- The post that carries a toy's tilting solar tray. In another model it is a shuttle's landing gear with a small wheel.
- Datum: the centre of the deck pocket's mouth. The pocket is 4.1 x 4.34 mm and 8.4 mm deep. Around it is a web 7.1 mm long, whose lower edge lies 5.1 mm down, 1.6 mm above the deck's roof.
- The tray's hinge pin, 3 mm across, lies 3.7 mm forward and 12.8 mm up, in a notch 4.2 mm wide. When level, the tray's underside is 10.6 mm up. The notch's front rim is 2.8 mm in front of the pin and 2.6 mm above it.
- Tray: 9 g, centred 19 mm in front of the pin and, seen from the front, 15 mm to the right of the post. It must hold any angle from level to 60 degrees, stop there, and come off unbroken if forced.
- The wheel's bush, bored 2.96 mm, sits against the same side of the post, 4.8 mm back and 15.1 mm up, and is 4.3 mm long.
- 200,000 a year.

The tray's weight asks for 0.088 N x 19 mm = 1.7 N mm of friction. A plain hole would lose its grip with wear, so the pin snaps into a hook whose lower jaw is a spring, 2 mm thick and 9.3 mm long. I estimate that it presses with 3 N, which holds 0.3 x 2 x 3 x 1.5 = 2.7 N mm. But ABS slackens while it stays bent: with half the force gone, 1.35 N mm would remain and the tray would sink. So the grip is to be tested after some weeks clipped in and warm. If it fails, the hook's hole shrinks from 2.8 to 2.7 mm, which spreads the jaw by 0.3 instead of 0.2 mm and adds half to the force. 

A chin under the hook stops the tray at level. An overhanging step on the hook's back catches the notch's rim at 60 degrees. Pushed further, the tray levers its pin out of the open mouth and can be clipped in again. The grip, and forcing the tray down past level, are still to be tested.

The whole profile lies in one plane, 4 mm thick, so it is moulded in ABS and parted on its mid-plane, without slides. A stiff tenon keeps the post upright. Two separate prongs hook under the deck's web and only have to keep it down. The wheel's peg points sideways, along the tool's pull.

CAD program (build123d, mm):

```python
"""Strut. The shuttle's landing gear, here the post of the tray. A stiff tenon keeps it upright in the deck, and two prongs keep it down.
 The chin and a step on the hook's back stop the tilt;
a tray that is forced against the step levers its pin out of the hook unharmed, and is clipped in again.
The centre of the deck pocket's mouth lies at (0, 21, 16.4); forward is -y, and up is +z."""

import math
from build123d import *

WALL = 1.3
DRAFT = 0.75  # degrees
PLAY = 0.2
PRELOAD, DIMPLE = 0.2, 0.15  # how far a ball or pin spreads the jaws that hold it, and how deep it lies in each
GRIP_L = 3  # length of a fit that has no draft
SEAM = 0.05  # gap between pieces that are clipped together
LEAD_IN, FUNNEL = 0.3, 0.5  # chamfers: the usual one, and where a shaft must find its hole out of sight
BARB, SHORT_BARB = 0.45, 0.35  # height of a hook over what it catches, on long and on short arms
BARB_BACK = 60  # degrees: hooks that no finger reaches let go over this slope when the kit is rebuilt
SLIT = 1.1  # of split pegs, forks and jaws


def beside(centre, distance, angle):
    return centre[0] + distance * math.cos(math.radians(angle)), centre[1] + distance * math.sin(math.radians(angle))


DECK_PART_Y = 21
CLIP_NOSE = 1.8
HINGE_Y, HINGE_Z, HINGE_D, HOOK_TIP, TILT_MIN, TILT_MAX = 17.3, 29.2, 3, 1.4, -0.5, 60
HOOK_L, HOOK_T, SPINE_Y, YOKE_T = 9.3, 2, 29.7, 3.2  # the hook's lower jaw is a spring
CHIN_Y = 11.6, 13.6  # the tray lies on it when it is level
STOP_UNDER, STOP_OVER, STOP_LEAN = 0.8, 0.5, 15  # an overhanging step on the hook's back, under and over the corner of the raised tray's rim
STRUT_T = 4
BLOCK_TOP = 16.4
WEB_HALF = 3.55
WEB_Z = 11.3
PRONG_T = 1
PRONG_NOSE = 1.4
STRUT_BAR = 1.8
TENON_HALF, TENON_Z = 2.15, 8.3  # between the prongs, down through the deck's roof
ROLLER_AT = (25.8, 31.5)
ROLLER_W = 2.9
BUSH_FLANGE_T = 1.2
STUB_D = 3
HOOD_R = 4
HOOD_RECESS_D = 3.4
SCISSOR = [(17.2, 17.6), (19.2, 17.6), (16.6, 19.9), (18.8, 22), (16.8, 22), (14.6, 19.9)]
TRAY_Y = -2
TRAY_BOTTOM = 27
TRAY_TOP = 33.3
CROWN_R = 90
NOTCH_HALF = 2.8


def spot(axis, u, v, at):
    return Vector({"x": (at, u, v), "y": (u, at, v), "z": (u, v, at)}[axis])


def rect(u0, u1, v0, v1, r=0):
    return [(u0, v0, r), (u1, v0, r), (u1, v1, r), (u0, v1, r)]


def flipped(outline, across=1, along=1):
    return [(across * u, along * v, *r) for u, v, *r in outline]


def section(axis, outline, at, inset=0):
    """The wire of an outline of (u, v) or (u, v, corner radius) across an axis, moved inward by inset."""
    points = [Vector(p[0], p[1]) for p in outline]
    hand = math.copysign(1, sum(a.cross(b).Z for a, b in zip(points, points[1:] + points[:1])))
    corners = []
    for k, point in enumerate(points):
        come, go = (point - points[k - 1]).normalized(), (points[(k + 1) % len(points)] - point).normalized()
        left, right = (Vector(-d.Y, d.X) * hand for d in (come, go))
        tip = point + (left + right) * (inset / (1 + left.dot(right)))
        if len(outline[k]) < 3 or not outline[k][2]:
            corners.append([tip])
            continue
        turn = math.atan2(come.cross(go).Z * hand, come.dot(go))
        r = max(outline[k][2] - math.copysign(1, turn) * inset, 0.2)
        run = r * math.tan(abs(turn) / 2)
        corners.append([tip - come * run, tip + (go - come).normalized() * (r / math.cos(turn / 2) - r), tip + go * run])
    corners = [[spot(axis, p.X, p.Y, at) for p in corner] for corner in corners]
    edges = []
    for corner, following in zip(corners, corners[1:] + corners[:1]):
        edges += [Edge.make_three_point_arc(*corner)] if len(corner) == 3 else []
        edges.append(Edge.make_line(corner[-1], following[0]))
    return Wire(edges)


def far_edges(solid, axis, end):
    return [e for e in solid.edges() if all(abs(tuple(e @ t)["xyz".index(axis)] - end) < 1e-4 for t in (0, 0.5, 1))]


def drafted(axis, outline, start, end, draft=DRAFT, inset=0, edge=0):
    """An outline extruded along an axis. It narrows by the draft toward its end, whose edge may be rounded."""
    taper = abs(end - start) * math.tan(math.radians(draft))
    solid = Solid.make_loft([section(axis, outline, start, inset), section(axis, outline, end, inset + taper)], ruled=True)
    return solid.fillet(edge, far_edges(solid, axis, end)) if edge > 0 else solid


def both_ways(axis, outline, middle, reach, draft=DRAFT):
    """The same to both sides of a parting plane."""
    taper = reach * math.tan(math.radians(draft))
    return Solid.make_loft([section(axis, outline, middle + k * reach, abs(k) * taper) for k in (-1, 0, 1)], ruled=True)


def rod(axis, centre, d, start, end, draft=DRAFT, lead_in=0):
    """A round pin, boss or hole along an axis, which narrows toward its end."""
    plane, length = Plane(spot(axis, *centre, start), z_dir=spot(axis, 0, 0, end - start)), abs(end - start)
    solid = Solid.make_cone(d / 2, d / 2 - length * math.tan(math.radians(draft)), length, plane) if draft else Solid.make_cylinder(d / 2, length, plane)
    return solid.chamfer(lead_in, None, far_edges(solid, axis, end)) if lead_in else solid


def peg(axis, centre, d, start, end):
    """Fits near its root, and tapers toward its tip."""
    step = start + math.copysign(GRIP_L, end - start)
    return rod(axis, centre, d, start, step, 0).fuse(rod(axis, centre, d, step, end, 2, LEAD_IN))


def barb_run(barb):
    return barb / math.tan(math.radians(BARB_BACK))


def prong(root, catch, inner, outer, barb=BARB, nose=CLIP_NOSE):
    """The outline of a springy arm as (along, across). The barb stands on its outer face, and its back begins at catch."""
    along, out = math.copysign(1, catch - root), math.copysign(1, outer - inner)
    crest, tip = catch + along * barb_run(barb), catch + along * nose
    return [(root, inner), (tip - along * nose / 2, inner), (tip, inner + out * 0.15), (tip, outer - out * 0.2), (crest + along * 0.3, outer + out * barb), (crest, outer + out * barb), (catch, outer), (root, outer)]


def swapped(outline):
    return [(v, u) for u, v in outline]


def cut(*tools):
    add(list(tools), mode=Mode.SUBTRACT)


y, half, hinge = DECK_PART_Y, STRUT_T / 2, (HINGE_Y, HINGE_Z)
heel = beside(hinge, NOTCH_HALF - PLAY, 180 - TILT_MAX)
back = beside(heel, 7.4, 90 - TILT_MAX)
rim = TRAY_TOP - CROWN_R + math.sqrt(CROWN_R ** 2 - (HINGE_Y - TRAY_Y - NOTCH_HALF) ** 2) - HINGE_Z
stop = beside(beside(hinge, NOTCH_HALF, 180 - TILT_MAX), rim, 90 - TILT_MAX)
root, jaw = HINGE_Y + HOOK_L, HINGE_Z - HINGE_D / 2 - HOOK_T
yoke, chin = jaw - SLIT, TRAY_BOTTOM + (HINGE_Y - CHIN_Y[0]) * math.tan(math.radians(TILT_MIN))
head = [heel, beside(stop, -STOP_UNDER, 90 + STOP_LEAN), beside(stop, STOP_OVER, 90 + STOP_LEAN), back, (SPINE_Y, ROLLER_AT[1]),
        (SPINE_Y, yoke - YOKE_T, 2), (CHIN_Y[1] + 1, yoke - YOKE_T), (CHIN_Y[0], chin - 1.2), (CHIN_Y[0], chin), (CHIN_Y[1], chin), (CHIN_Y[1] + 1.4, yoke, 1),
        (root, yoke, 0.5), (root, jaw, 0.5), (HINGE_Y, jaw), (HINGE_Y - HOOK_TIP, HINGE_Z - 2.3)]
lip, slit = (HINGE_D - PRELOAD) / 2 - DIMPLE, -HINGE_D / 2
mouth = [(-2, lip + 0.8), (-0.65, lip), (0.9, lip), (HINGE_D / 2, 0.6), (HINGE_D / 2, slit + SLIT), (HOOK_L, slit + SLIT, 0.5), (HOOK_L, slit, 0.5), (1.6, slit), (0.9, -lip), (-0.65, -lip), (-2, -lip - 0.8)]
bar, near = BLOCK_TOP + STRUT_BAR, WEB_HALF + SEAM
tenon = [(TENON_HALF, bar - 0.5), (TENON_HALF, TENON_Z + FUNNEL), (TENON_HALF - FUNNEL, TENON_Z)]
with BuildPart() as strut:
    add(both_ways("x", head, 0, half))
    add([rod("x", ROLLER_AT, 2 * HOOD_R, 0, k * half) for k in (1, -1)])
    add(both_ways("x", rect(y - near - PRONG_T, y + near + PRONG_T, BLOCK_TOP, bar), 0, half))
    add(both_ways("x", [(y + u, z) for u, z in tenon + flipped(tenon, -1)[::-1]], 0, half))
    cut(*[drafted("x", rect(y - TENON_HALF + WALL, y + TENON_HALF - WALL, TENON_Z + WALL, BLOCK_TOP - WALL, 0.5), k * half, k * WALL / 2) for k in (1, -1)])
    add([both_ways("x", swapped(prong(bar - 0.5, WEB_Z, y + k * (near + PRONG_T), y + k * near, SHORT_BARB, PRONG_NOSE)), 0, half) for k in (1, -1)])
    for at, d in ((y, 2.3), (y + 3.5, 2)):  # two rams and a scissor link
        add([rod("z", (0, at), d, bar - 0.5, yoke - 0.5, 0), rod("z", (0, at), d + 0.5, bar + 1.6, yoke - 0.5, 0)])
    add(both_ways("x", SCISSOR, 0, 1))
    cut(rod("x", hinge, HINGE_D - PRELOAD, -half, half, 0))
    cut(Pos(0, *hinge) * both_ways("x", mouth, 0, half, -0.5))
    cut(rod("x", ROLLER_AT, HOOD_RECESS_D, -half, 0.6))
    add(peg("x", ROLLER_AT, STUB_D, half, half + ROLLER_W + PLAY + BUSH_FLANGE_T))

result = strut.part
```
